- Keeps the rear end turns of a 200 V class winding off the earthed aluminium frame.
- Datum: the stator stack's rear face, and the motor's axis.
- The frame's bore is 49 mm from that face rearward.
- The end turns bulge towards the bore; the middle of their 4.4 mm hank stays within 12 mm of the datum, and comes out to 21.6 mm from the axis.
- A cable gland enters through the frame at the top: a 16 mm hole centred 11.5 mm behind the datum. Its threaded tail reaches to 24 mm from the axis, and the power cores come in through it.
- Fitted from the rear, with the stator already in the frame, and glued to the bore.
- Class B temperatures; 10,000 a year.

There is little room between winding and bore, so this is a film: 0.25 mm PET, die-cut as a strip and curled hot. It measures 48.96 mm outside, 0.02 mm clear of the bore all round, and slips in from the rear until it meets the stack.

It is 14 mm long, which carries it 2 mm past the furthest middle line of the end turns.

The strip does not close. The gland's 16 mm hole spans about 38° of the bore, and the sleeve leaves 30° open, so the film laps 1.7 mm over the hole on each side. An open strip needs no punched window, and it can be squeezed smaller to pass into the bore. The price is a bare patch of frame, 3.5 mm long, between the stack and the hole.

The lap is there for the winding's sake. A gap that cleared the hole, say 44°, would bare a 1.2 mm strip of frame on each side of it. The end turns would pass 0.7 mm from those strips (24.5 - 21.6 - 2.2), where a 200 V class winding wants at least 1.5 mm of air to earthed metal. At 30° the film still passes 0.3 mm inside the gland's tail, and the nearest bare frame in the gap is 2 mm from the winding.

The model, in CadQuery:

```python
"""Rear winding sleeve. z = 0 meets the stack and z runs rearward; the gap lies about +x, which points up in the motor."""

import cadquery as cq

REAR_BORE_D = 49
LINER_PLAY = 0.02
SLEEVE_T, SLEEVE_L, SLEEVE_GAPS = 0.25, 14, (2, 30)  # film between end turns and frame; degrees left open in the front end's sleeve, a part of its own, and in this one

bore = REAR_BORE_D
gap = SLEEVE_GAPS[1]

outside = bore - 2 * LINER_PLAY
sleeve = (
    cq.Workplane("XZ")
    .moveTo(outside / 2 - SLEEVE_T, 0)
    .lineTo(outside / 2, 0)
    .lineTo(outside / 2, SLEEVE_L)
    .lineTo(outside / 2 - SLEEVE_T, SLEEVE_L)
    .close()
    .revolve(360 - gap, (0, 0, 0), (0, 1, 0))
    .rotate((0, 0, 0), (0, 0, 1), gap / 2)
)

result = sleeve
```
